This is the palm-side half of a pair of garden pruners; measure from the pivot axis and the middle plane of the handles, x across, y toward the jaw tips, z toward the nut. It backs a 2.6 mm steel counter blade on z 3.2, with a throat of 38 mm radius about (37, 34), a 4 mm pin at (−6, 46.5) and two 3 mm rivets at (±6, 6); it also keys the pivot bolt's 6.35 mm square neck and carries a cover plate on z 9.5 with an M4 screw at (13.9, −17.1), while the other half's 15 mm radius heel turns below z 0.6. The palm presses with up to 300 N at y −100 through a 2 mm soft grip ending at y −142, a 10 mm spring with 5 mm end bores pushes with 48 N at (8.2, −40), and a 6 mm rubber bumper, then the other handle's pad, land at (−1.5, −22.5); 100,000 a year, outdoors.

So many seats on one piece, at 100,000 a year, call for pressure die casting in aluminium A380, with 2 degrees of draft. Only the square, the pin hole, the rivet holes and the screw hole are cut afterwards. The hook is 6.3 mm thick, from the counter blade's seat to the cover plate, and stays 1 mm behind the steel edge, so wood meets steel first. Bending peaks where the thick shoulder steps down to that seat, hence a 5 mm radius at its foot. At y −56 the shank is an oval of 12 × 14 mm: 300 N × 44 mm over 198 mm³ is 67 MPa, against a yield of 160. Grooves 3 mm wide core it from both faces and key the grip. A 5.2 mm peg holds the spring's end. The stop pad is set back so that the bumper stands 1.2 mm proud in its cup, and wells 2 mm deep sink the rivet tails under the cover plate. Paint stays off the seats and bores.

The part in CadQuery (millimetres):

```python
"""Hook handle."""

import cadquery as cq
from math import cos, radians, sin, tan

HOOK_HALF = 9.5
JAW_T = 2.6
PLAY = 0.01
BLADE_SEAT = -2
BLADE_FACE = BLADE_SEAT + JAW_T
COUNTER_FACE = BLADE_FACE + PLAY
HOOK_SEAT = COUNTER_FACE + JAW_T
SQUEEZE = 3
HOOK_HEAD = [(-14.5, -8.5, 14), (0, -16.5, 4.5), (0, -26, 3), (4.5, -31, 2), (27, -26, 2), (16, -7, 50), (12, 8, 18),
             (1.5, 16.5, 18), (-8, 45.5, 39), (13, 65, 2.5), (10.5, 69.5, 2.5), (-15.5, 54, 44), (-15.5, 23, 25),
             (-13, 10, 60)]
HOOK_STEP = [(-40, -30, 6), (8, -16, 16), (40, 15.5, 6), (40, 100, 6), (-40, 100, 6)]  # room for the jaws
HOOK_NECK_R = 5
HOOK_POCKET = [(10, -16.5, 2), (10, -24.5, 2), (22.5, -22, 2), (15.5, -11, 2)]  # cored from behind
POCKET_FLOOR, POCKET_DRAFT, ROOT_R = 2, 4, 0.8
DRAFT, EDGE_R = 2, 1.5
WEB, GROOVE_W, FLANK = 4.5, 3, 5.2  # narrow grooves core the shanks from both faces and key the grips
HOOK_GRIP = [((0.5, -28.5), (26.5, -23), 21.5), ((5, -33.5), (29, -28), 21), ((7.5, -39), (25.5, -36.5), 19.5),
             ((6, -46), (22.5, -45), 18.5), ((5, -56), (21, -56), 18), ((5.5, -72), (22, -69), 17.5),
             ((6.5, -88), (22.5, -83), 17.5), ((6.5, -103), (21.5, -101), 17.5), ((4, -121), (18.5, -122), 17),
             ((2, -132), (16, -132), 16), ((3, -137.5), (13.5, -137.5), 12.5), ((7.5, -142), (9.5, -142), 3)]
GRIP_WALL, COLLAR_STEP, GRIP_STEPS = 2, 0.3, 30
COLLAR_ROUND, GRIP_ROUND = 0.3, 0.85  # corner radius, as a share of half the section
HOOK_PIN_AT = (-6, 46.5)
HOOK_PIN_D = 4
HOOK_PIN_DEPTH = 4
RIVETS = [(-6, 6), (6, 6)]
RIVET_HOLE = 3.1
WELL_D = 5.6
WELL_FLOOR = HOOK_HALF - 2
SQUARE = 6.5
SQUARE_R = 1
LOCK_ANGLE = -51
LOCK_R = 22
SCREW_D = 4
SPRING_AT = (-0.5, -39.5)
SPRING_SLANT = -3
SPRING_D = 10
SPRING_L = 17.5
SPRING_TURNS = 5
STRIP = 0.4
SEAT_D = 10
PEG_L = 6.5
PEG_D = SPRING_D - 2 * (SPRING_TURNS + 1) * STRIP
STOP_AT, STOP_W, STOP_H, STOP_CROWN = (-1.5, -22.5), 9, 12, 80
BUMPER_H = 5.5
CUP_MOUTH = 7.4
CUP_FLOOR = 6.6
STEM_HOLE = 3.8
STEM_L = 4


def turned(x, y, angle):
    a = radians(angle)
    return x * cos(a) - y * sin(a), x * sin(a) + y * cos(a)


LOCK_AT = turned(LOCK_R, 0, LOCK_ANGLE)
SPRING_PLANE = cq.Plane(origin=(*SPRING_AT, 0), xDir=(0, 0, 1), normal=(*turned(1, 0, SPRING_SLANT), 0))
STOP_PLANE = cq.Plane(origin=(*STOP_AT, 0), xDir=(0, 0, 1), normal=(1, 0, 0))


def outline(corners, inset=0):
    """A closed wire round counter-clockwise corners (x, y, radius), moved inwards by the inset."""
    points = [cq.Vector(x, y, 0) for x, y, _ in corners]
    path = cq.Workplane("XY")
    for k, corner in enumerate(points):
        radius = corners[k][2]
        arc = [corner]
        if radius:
            back = (points[k - 1] - corner).normalized()
            ahead = (points[(k + 1) % len(points)] - corner).normalized()
            half = back.getAngle(ahead) / 2
            bisector = (back + ahead).normalized()
            centre = corner + bisector * (radius / sin(half))
            reach = radius / tan(half)
            hollow = back.cross(ahead).z > 0
            scale = (radius + inset if hollow else radius - inset) / radius
            arc = [centre + (p - centre) * scale
                   for p in (corner + back * reach, centre - bisector * radius, corner + ahead * reach)]
        path = path.lineTo(arc[0].x, arc[0].y) if k else path.moveTo(arc[0].x, arc[0].y)
        if radius:
            path = path.threePointArc(arc[1], arc[2])
    return path.close().val()


def drafted(corners, start, end, angle, radius):
    """An outline drawn from one height to another; it narrows on the way, and its far edges are round."""
    inset = abs(end - start) * tan(radians(angle))
    near = outline(corners).moved(cq.Location((0, 0, start)))
    far = outline(corners, inset).moved(cq.Location((0, 0, end)))
    block = cq.Solid.makeLoft([near, far], True)
    return cq.Workplane(obj=block).faces(">Z" if end > start else "<Z").edges().fillet(radius)


def stations(rows):
    """A grip's left and right edge at even steps below the collar; z is half its thickness."""
    rails = [cq.Edge.makeSpline([cq.Vector(*row[side], row[2] / 2) for row in rows[1:]]) for side in (0, 1)]
    return [[rail.positionAt(k / GRIP_STEPS) for rail in rails] for k in range(GRIP_STEPS + 1)]


def grip_section(left, right, roundness, inset):
    """A rounded section with draft from the middle plane."""
    middle, across = (left + right) * 0.5, cq.Vector(right.x - left.x, right.y - left.y, 0)
    w, h = across.Length / 2 - inset, middle.z - inset
    top, r = w - h * tan(radians(DRAFT)), roundness * min(w, h)
    plane = cq.Plane(origin=(middle.x, middle.y, 0), xDir=across, normal=(across.y, -across.x, 0))
    section = outline([(w, 0, 0), (top, h, r), (-top, h, r), (-w, 0, 0), (-top, -h, r), (top, -h, r)])
    return section.moved(cq.Location(plane))


def grip_body(rows, inset=0):
    """Collar and grip as a solid or, with an inset, the shank inside them."""
    rim, steps = [cq.Vector(*edge, rows[0][2] / 2) for edge in rows[0][:2]], stations(rows)
    collar = cq.Solid.makeLoft(
        [grip_section(*edges, COLLAR_ROUND, inset + COLLAR_STEP) for edges in (rim, steps[0])])
    grip = cq.Solid.makeLoft(
        [grip_section(*edges, GRIP_ROUND - (GRIP_ROUND - COLLAR_ROUND) * 0.75**k, inset)
         for k, edges in enumerate(steps[:-1] if inset else steps)])
    return cq.Workplane(obj=collar).union(cq.Workplane(obj=grip))


def groove(points):
    """Outline of a groove through points."""
    line, steps = cq.Edge.makeSpline(points), [k / (len(points) - 1) for k in range(len(points))]
    rim = []
    for way in (-1, 1):
        for t in steps[::-way]:
            p, along = line.positionAt(t), line.tangentAt(t)
            rim.append((p.x - along.y * way * GROOVE_W / 2, p.y + along.x * way * GROOVE_W / 2, GROOVE_W / 2 - 0.1))
    return rim


def grooves(rows):
    """One groove across the wide end of a shank, and one along its middle."""
    (left, right), *steps = [[cq.Vector(p.x, p.y, 0) for p in edges] for edges in stations(rows)]
    flank = (right - left).normalized() * FLANK
    return groove([left + flank, right - flank]), groove([(a + b) * 0.5 for a, b in steps[:-2:3]])


def stop_pad():
    """The blade handle's pad is crowned, for draft; the hook handle's is hollowed to bear on it all over."""
    crown = (
        cq.Workplane("XZ")
        .circle(STOP_CROWN)
        .extrude(STOP_W, both=True)
        .translate((STOP_AT[0] - STOP_CROWN, STOP_AT[1], 0))
        .rotate((0, 0, 0), (0, 0, 1), SQUEEZE)
    )
    return cq.Workplane(STOP_PLANE).slot2D(STOP_H, STOP_W).extrude(4, both=True).cut(crown)


def shoulder(head, half):
    """A handle's head at full thickness, with spring seat, peg and stop pad."""
    seat = SPRING_PLANE.origin + SPRING_PLANE.zDir * (SPRING_L / 2)
    seat_plane = cq.Plane(origin=seat, xDir=SPRING_PLANE.xDir, normal=SPRING_PLANE.zDir)
    peg = cq.Workplane(seat_plane).circle(PEG_D / 2).extrude(-PEG_L).edges("<X").fillet(1.8)
    return (
        drafted(head, 0, half, DRAFT, EDGE_R)
        .union(drafted(head, 0, -half, DRAFT, EDGE_R))
        .union(cq.Workplane(seat_plane).circle(SEAT_D / 2).extrude(2 * GRIP_WALL))
        .union(peg)
        .union(stop_pad())
    )


def bumper_room():
    return (
        cq.Workplane("XY", origin=(*STOP_AT, 0))
        .polyline([
            (0, 0),
            (0, CUP_MOUTH / 2),
            (BUMPER_H, CUP_FLOOR / 2),
            (BUMPER_H, STEM_HOLE / 2 + 0.1),
            (BUMPER_H + STEM_L + 0.5, STEM_HOLE / 2 - 0.1),
            (BUMPER_H + STEM_L + 0.5, 0),
        ])
        .close()
        .revolve(360, (0, 0, 0), (1, 0, 0))
    )


def hook_room():
    return drafted(HOOK_STEP, -HOOK_HALF - 1, HOOK_SEAT, DRAFT, HOOK_NECK_R)


def pocket_room(pocket, half):
    return drafted(pocket, -half, POCKET_FLOOR, POCKET_DRAFT, ROOT_R)


def casting(head, half, pocket, rows):
    """What both handles have: a head, a cored shoulder, a spring peg and a grooved shank."""
    handle = grip_body(rows, GRIP_WALL).union(shoulder(head, half)).cut(pocket_room(pocket, half))
    for rim in grooves(rows):
        for way in (1, -1):
            handle = handle.cut(drafted(rim, way * half, way * WEB / 2, POCKET_DRAFT, ROOT_R))
    return handle


def hook_casting():
    handle = casting(HOOK_HEAD, HOOK_HALF, HOOK_POCKET, HOOK_GRIP).cut(hook_room()).cut(bumper_room())
    for x, y in RIVETS:
        well = cq.Solid.makeCone(WELL_D / 2 - 0.25, WELL_D / 2, HOOK_HALF - WELL_FLOOR, cq.Vector(x, y, WELL_FLOOR))
        handle = handle.cut(cq.Workplane(obj=well))
    return handle


square = cq.Workplane("XY").rect(SQUARE, SQUARE).extrude(HOOK_HALF).edges("|Z").fillet(SQUARE_R)
lock_hole = cq.Workplane("XY").pushPoints([LOCK_AT]).circle(SCREW_D / 2).extrude(2 * HOOK_HALF, both=True)
rivet_holes = cq.Workplane("XY").pushPoints(RIVETS).circle(RIVET_HOLE / 2).extrude(2 * HOOK_HALF, both=True)
pin_hole = (
    cq.Workplane("XZ", origin=(*HOOK_PIN_AT, HOOK_SEAT))
    .polyline([
        (0, 0),
        (HOOK_PIN_D / 2, 0),
        (HOOK_PIN_D / 2, HOOK_PIN_DEPTH),
        (0, HOOK_PIN_DEPTH + 0.3 * HOOK_PIN_D),  # the drill's point
    ])
    .close()
    .revolve(360, (0, 0, 0), (0, 1, 0))
)

result = hook_casting().cut(square).cut(lock_hole).cut(rivet_holes).cut(pin_hole)
```
